- Upright shade of a solar tracker's light sensor, between its left and right cells.
- Datum: tilt axis; x rearward, z up. The part stands on the centre line.
- Cells: faces at x -18, inner edges 1.5 mm either side of the centre line. They span z 65.4 to 70 and 73 to 77.6. A shadow must reach them before the light is 5° off.
- Level shade: 2 mm sheet at z 70.5 to 72.5, front edge at x -30. An M3 screw comes up through it at x -7.5 and ends at z 78.5.
- Carrier: flat front face at x -10.5, up to z 66.5. An M3 screw comes forward through it at z 63 and ends at x -18.5.
- Solar panel: under the fin, from x -16.2 to -13.7, with its top edge at z 56. The fin must stay clear of it.
- M3 nuts: 5.5 mm across flats, 2.4 mm thick.
- Assembled by pupils with hand tools.
- Yearly need: 1,000, for dry use in full sun.

Sheet of 2 mm leaves 0.5 mm to the cells on each side. With the front edge at x -35, 17 mm ahead of them, the shadow arrives at atan(0.5/17) = 1.7°. The top and bottom edges reach 7.9 mm past the cells, so the fin still shades them when the light is somewhat high or low.

An M3 thread can't be cut into the edge of 2 mm sheet. Each screw therefore enters a 3.3 mm slot, crossed by a 2.7 x 5.8 mm slot that holds a nut against turning. Both T-shapes come straight off the laser, and the fin needs no bending or tapping.

A 2.3 mm slot, open at the rear, slides over the level shade. The upright screw pulls the fin down on that shade's top face, and the 0.3 mm left underneath keeps the slot from binding. The second screw pulls the fin's rear edge against the carrier. The corners are clipped and rounded for fingers.

The part in FreeCAD (millimetres):

```python
"""Shade fin, drawn lying flat: x is the brief's x, y is the brief's z, and the centre line runs through the sheet's middle at z = 1."""

import math

import FreeCAD as App
import Part
from FreeCAD import Vector

T = 2  # all aluminium plates
M2, M3 = 2, 3
NUT_AF = {M2: 4, M3: 5.5}
NUT_H = {M2: 1.6, M3: 2.4}
PLATE_BACK = -6.5
PLATE_FRONT = PLATE_BACK - T
CARRIER_FRONT = PLATE_FRONT - T
SHELF_TOP = 70.5
SHADE_FRONT = -30
SHADE_TOP = SHELF_TOP + T
FIN_FRONT, FIN_REAR, FIN_LOW, FIN_TOP, FIN_CORNER, FIN_REAR_CORNER = -35, 2.5, 57.5, 85.5, 3, 4.5
SLOT_PLAY, SLOT_PAST = 0.3, 0.8
FIN_BOLT_X, FIN_BOLT_Z = -7.5, 63  # the upright and the level screw
FIN_NUT_Z, FIN_NUT_X = 76, -16


def outline(corners):
    """A face through corners (x, y, radius)."""
    points = [Vector(x, y, 0) for x, y, radius in corners]
    arcs = []
    for i, (x, y, radius) in enumerate(corners):
        corner = points[i]
        to_last = (points[i - 1] - corner).normalize()
        to_next = (points[(i + 1) % len(points)] - corner).normalize()
        half = to_last.getAngle(to_next) / 2
        setback = radius / math.tan(half)
        inward = (to_last + to_next).normalize()
        arcs.append((corner + to_last * setback,
                     corner + inward * (radius / math.sin(half) - radius),
                     corner + to_next * setback))
    edges = []
    for i, (start, middle, end) in enumerate(arcs):
        edges.append(Part.LineSegment(arcs[i - 1][2], start).toShape())
        edges.append(Part.Arc(start, middle, end).toShape())
    return Part.Face(Part.Wire(edges))


def t_slot(to_nut):
    """Slot for an M3 screw that enters along +x, and across it the slot for its nut."""
    width, nut_width = M3 + SLOT_PLAY, NUT_AF[M3] + SLOT_PLAY
    screw = Part.makeBox(to_nut + NUT_H[M3] + SLOT_PAST, width, T, Vector(0, -width / 2, 0))
    nut = Part.makeBox(NUT_H[M3] + SLOT_PLAY, nut_width, T, Vector(to_nut, -nut_width / 2, 0))
    return screw.fuse(nut).removeSplitter()


jaw, slot_end = SHELF_TOP - SLOT_PLAY, SHADE_FRONT - SLOT_PAST
corners = [(CARRIER_FRONT, FIN_LOW, 0.8), (CARRIER_FRONT, jaw, 0.8), (slot_end, jaw, 0.5), (slot_end, SHADE_TOP, 0.5), (FIN_REAR, SHADE_TOP, 0.8),
           (FIN_REAR, FIN_TOP - FIN_REAR_CORNER, 1.5), (FIN_REAR - FIN_REAR_CORNER, FIN_TOP, 1.5), (FIN_FRONT + FIN_CORNER, FIN_TOP, 1.5), (FIN_FRONT, FIN_TOP - FIN_CORNER, 1.5),
           (FIN_FRONT, FIN_LOW + FIN_CORNER, 1.5), (FIN_FRONT + FIN_CORNER, FIN_LOW, 1.5)]
fin = outline(corners).extrude(Vector(0, 0, T))

upright = t_slot(FIN_NUT_Z - SHADE_TOP)
upright.Placement = App.Placement(Vector(FIN_BOLT_X, SHADE_TOP, 0), App.Rotation(Vector(0, 0, 1), 90))
level = t_slot(CARRIER_FRONT - FIN_NUT_X)
level.Placement = App.Placement(Vector(CARRIER_FRONT, FIN_BOLT_Z, 0), App.Rotation(Vector(0, 0, 1), 180))
fin = fin.cut(upright).cut(level)

result = fin
Part.show(result)
```
